- Keeps the hinge pin of a folding drone arm from dropping out.
- Datum: the pin's axis, on the top face of the block that surrounds it.
- The pin is 16 mm across, ends flush with that face and has an M8 thread in its end. It has no head, weighs 0.2 kg and must not be pressed down on the hinge below.
- Two M4 screws pass down through the block, 20 mm from the axis and 60° apart.
- A switch with an 11 mm hexagon stands 38 mm from the axis, in line with one of them.
- Two of the four hinges are mirror images of the others; one part should fit all.
- In a 4.6 g landing the pin pulls with about 9 N. Rain and dust.
- 80 a year.

The pin has to hang, not be clamped. A flat plate on the block does that: an M8 screw draws the pin up against it, and the plate rests on the block, so nothing presses on the hinge.

Strength hardly matters at 9 N. The plate is 4 mm 6061-T6, laser-cut, tumbled and anodised clear. Being flat, it turns over to fit the mirrored hinges.

Round the pin it is a disc of 22 mm, which overlaps the 16 mm bore by 3 mm all round. From there it widens to the two M4 holes with 5.5 mm of metal round their centres. That outline ends 25.5 mm from the axis and leaves about 6 mm to the switch. The holes are 9 mm and 4.5 mm, so small errors in position don't force the pin sideways.

The part in build123d (millimetres):

```python
"""Pivot cap. Its two M4 screws go down through the block round the pin.

Origin on the pin's axis, halfway through the plate: the block's top face lies 2 mm below it.
"""

import math
from build123d import *

CLEAR = {3: 3.4, 4: 4.5, 5: 5.5, 6: 6.6, 8: 9}  # clearance holes
FOLD = 60
PIVOT_CAP_T = 4
PIVOT_CAP_R = 11
PIVOT_CAP_SCREW = 20


def polar(r, angle):
    return r * math.cos(math.radians(angle)), r * math.sin(math.radians(angle))


PIVOT_CAP_SCREWS = [(PIVOT_CAP_SCREW, 0), polar(PIVOT_CAP_SCREW, -FOLD)]

with BuildPart() as cap:
    with BuildSketch():
        Polygon((0, 0), *PIVOT_CAP_SCREWS[::-1], align=None)
        offset(amount=PIVOT_CAP_R / 2)
        Circle(PIVOT_CAP_R)
        Circle(CLEAR[8] / 2, mode=Mode.SUBTRACT)
        with Locations(*PIVOT_CAP_SCREWS):
            Circle(CLEAR[4] / 2, mode=Mode.SUBTRACT)
    extrude(amount=PIVOT_CAP_T / 2, both=True)

result = cap.part
```
